- End rib of a drone's removable left wing; it seats hard on the fuselage's fairing.
- Datum at the root's leading edge: x out from the centreline, y aft, z up from the chord plane.
- Seat at x 117.8. Wing skins, 1.1 thick, start at x 118; chord 310, 30 above the chord plane and 11 below.
- Sleeves for the wing's joiners, bonded in: 18 outside at y 115, z 15; 12 at y 200, z 7.
- Spar tube: 12 outside at y 96, z 12, ending at x 119.2.
- Connector 36 x 13 at y 160, z 9, ringed by a foam gasket 3 wide and 2 thick.
- Latches at y 60 and 240, 60 N each. Pocket floors run out to x 155, 24 wide, 10.5 below the skin. Two 2.2 mm tapping screws each, at x 130 and 139.
- Plugged in and out daily, in dust and drizzle; 300 a year.

Three sockets, two deep pockets and a sealed connector meet in one thin rib. Sintered nylon makes them in one piece, where plywood would need blocks glued on.

The seating plate is 1.4 mm thick and stands 0.2 mm proud of the skins, so the latches clamp rib to fairing and never press on the skin's edge. Behind it a 1 mm rim runs inside the skins as a gluing surface.

The sleeve sockets have 1.3 mm walls and 0.1 mm of glue all round. The spar's socket is closed by the plate, so the tube can't slide out. Behind the plate, a bar ties the sockets to the connector's frame between them.

The gasket sits in a recess 1.4 mm deep. Closing the wing squeezes the 2 mm foam by 30%. The latch pockets have a 1.8 mm floor and walls that thin from 1.9 mm there to about 1.3 mm under the skin, with a 6 mm boss under each screw and a 1.7 mm pilot.

CAD program (CadQuery, mm):

```python
"""Left root rib."""

import math
import cadquery as cq

BOND = 0.15  # glue line
ROOT_X = 118
ROOT_CHORD = 310
SWEEP = 0.081
SKIN_WALL, EDGE_T = 1.1, 0.7  # EDGE_T: half of the trailing edge
SKIN_ROOM = SKIN_WALL + BOND
GASKET_PLAY = 0.2
TAPPING_PILOT = 1.7  # for 2.2 mm tapping screws
WING_FOIL = {1: (0.22, 0.27, 0.25), -1: (0.12, 0.05, 0.06)}  # class-shape weights, upper and lower
FAIRING_X = 117.8
JOINERS = [(115, 15, 16), (200, 7, 10)]  # y, z, diameter
PLUG_AT = (160, 9)
PLUG = (36, 13)
PLUG_SEAL = 3
SEAL_RECESS = 1.2
LATCH_YS, LATCH_X, POCKET_DEPTH, POCKET_FLOOR, POCKET_RIM = (60, 240), 122, 10.5, (96, 155, 24), (91, 163, 37)  # pocket: from x, to x, width
LATCH_SCREWS = (-8, -17)
SPAR_AT = (96, 12)
SPAR_D = 12
SPAR_START = ROOT_X + 1.2


def block(x0, x1, y0, y1, z0, z1):
    return cq.Workplane("XY", origin=(x0, y0, z0)).box(x1 - x0, y1 - y0, z1 - z0, centered=False)


def rod(d, x, y, z, length):
    """A rod along the span."""
    return cq.Workplane("YZ", origin=(x, y, z)).circle(d / 2).extrude(length)


def foil_z(y, chord, weights, wall=0.0):
    """Height of an aerofoil's side over its chord line, y behind the nose, a wall's thickness under the skin."""
    def skin(v):
        t = min(max(v / chord, 0), 1)
        return chord * math.sqrt(t) * (1 - t) * (weights[0] * (1 - t) ** 2 + 2 * weights[1] * t * (1 - t) + weights[2] * t * t) + EDGE_T * t

    return min(skin(y - wall * math.cos(k * math.pi / 60)) - wall * math.sin(k * math.pi / 60) for k in range(61)) if wall else skin(y)


def wing_nose(x):
    return (x - ROOT_X) * SWEEP


def wing_z(x, y, side, wall=0.0):
    return side * foil_z(y - wing_nose(x), ROOT_CHORD - wing_nose(x), WING_FOIL[side], wall)


def foil_side(x, side, wall, end):
    """Points along one side of the wing's core, from its blunt nose to y = end."""
    nose = wing_nose(x)
    chord = ROOT_CHORD - nose
    start = wall
    while foil_z(start, chord, WING_FOIL[side], wall) < 0.4:
        start += 0.05
    ys = [start + (end - nose - start) * ((k + 1) ** 2 - 1) / (15 ** 2 - 1) for k in range(15)]
    return [cq.Vector(x, nose + y, side * foil_z(y, chord, WING_FOIL[side], wall)) for y in ys]


def foil_wire(x, wall, end):
    """A spline along each side, straight lines between them."""
    upper = foil_side(x, 1, wall, end)
    lower = foil_side(x, -1, wall, end)[::-1]
    return cq.Wire.assembleEdges([
        cq.Edge.makeSpline(upper, parameters=list(range(len(upper)))),
        cq.Edge.makeLine(upper[-1], lower[0]),
        cq.Edge.makeSpline(lower, parameters=list(range(len(lower)))),
        cq.Edge.makeLine(lower[-1], upper[0]),
    ])


def wing_room(x0, x1, wall, end):
    """What fits between the wing's skins, clear of their seams."""
    core = cq.Solid.makeLoft([foil_wire(x, wall, end) for x in (x0, x1)], True)
    return cq.Workplane(obj=core).intersect(block(x0 - 1, x1 + 1, wing_nose(x0) + wall + 1.8, end + 1, -20, 40))


def latch_seat(y, reach=12):
    """A frame on the pocket's floor, tilted with the wing's skin along the chord."""
    a, b = wing_z(ROOT_X, y - reach, 1), wing_z(ROOT_X, y + reach, 1)
    tilt = math.degrees(math.atan2(b - a, 2 * reach))
    return cq.Location((ROOT_X, y, (a + b) / 2), (1, 0, 0), tilt) * cq.Location((-ROOT_X, 0, -POCKET_DEPTH))


def window(x0, x1, width, z, radius):
    outline = cq.Sketch().rect(x1 - x0, width).vertices().fillet(radius).reset()
    return outline.moved(cq.Location(((x0 + x1) / 2, 0, z)))


def latch_pocket(y, grow=0.0):
    rise = (POCKET_DEPTH + 4) / POCKET_DEPTH
    top = [f + (r - f) * rise for f, r in zip(POCKET_FLOOR, POCKET_RIM)]
    outlines = [
        window(a - grow, b + grow, w + 2 * grow, z, 4 + grow)
        for (a, b, w), z in ((POCKET_FLOOR, -1.5 * grow), (top, POCKET_DEPTH + 4))
    ]
    return cq.Workplane(cq.Plane(latch_seat(y))).placeSketch(*outlines).loft(ruled=True)


def latch_rods(y, d, z, length):
    """Rods at a latch's screws, from z downwards."""
    return (
        cq.Workplane(cq.Plane(latch_seat(y)))
        .workplane(offset=z)
        .pushPoints([(LATCH_X - v, 0) for v in LATCH_SCREWS])
        .circle(d / 2)
        .extrude(-length)
    )


def plug_window(x0, x1, grow=0.1):
    return block(x0, x1, PLUG_AT[0] - PLUG[0] / 2 - grow, PLUG_AT[0] + PLUG[0] / 2 + grow, PLUG_AT[1] - PLUG[1] / 2 - grow, PLUG_AT[1] + PLUG[1] / 2 + grow)


def make_left_root_rib():
    x = ROOT_X
    # stands proud of the skins, and seats hard on the fairing
    rib = block(x - 1, x + 8, -5, ROOT_CHORD, -20, 40).cut(wing_room(x + 1.2, x + 9, SKIN_ROOM + 1, ROOT_CHORD - 22))
    for y in LATCH_YS:
        rib = rib.union(latch_pocket(y, 1.2)).union(latch_rods(y, 6, -0.5, 5.5))
    for y, z, d in JOINERS:
        rib = rib.union(rod(d + 4.8, x, y, z, 8))
    rib = (
        rib.union(plug_window(x, x + 7, 1.3))
        .union(plug_window(x, x + SEAL_RECESS + 1.2, PLUG_SEAL + 1.4))
        .union(rod(SPAR_D + 2.8, x, *SPAR_AT, 8))
        .union(block(x, x + 7, SPAR_AT[0], JOINERS[1][0], 8, 12))  # rib from socket to socket
        .intersect(wing_room(FAIRING_X, x + 50, SKIN_ROOM, ROOT_CHORD - 12))
    )

    for y in LATCH_YS:
        rib = rib.cut(latch_pocket(y)).cut(latch_rods(y, TAPPING_PILOT, 1, 8))
    for y, z, d in JOINERS:
        rib = rib.cut(rod(d + 2.2, x - 1, y, z, 12))
    return (
        rib.cut(rod(SPAR_D + 0.2, SPAR_START, *SPAR_AT, 12))
        .cut(plug_window(x - 1, x + 9))
        .cut(plug_window(x - 1, x + SEAL_RECESS, PLUG_SEAL + GASKET_PLAY))
    )


result = make_left_root_rib()
```
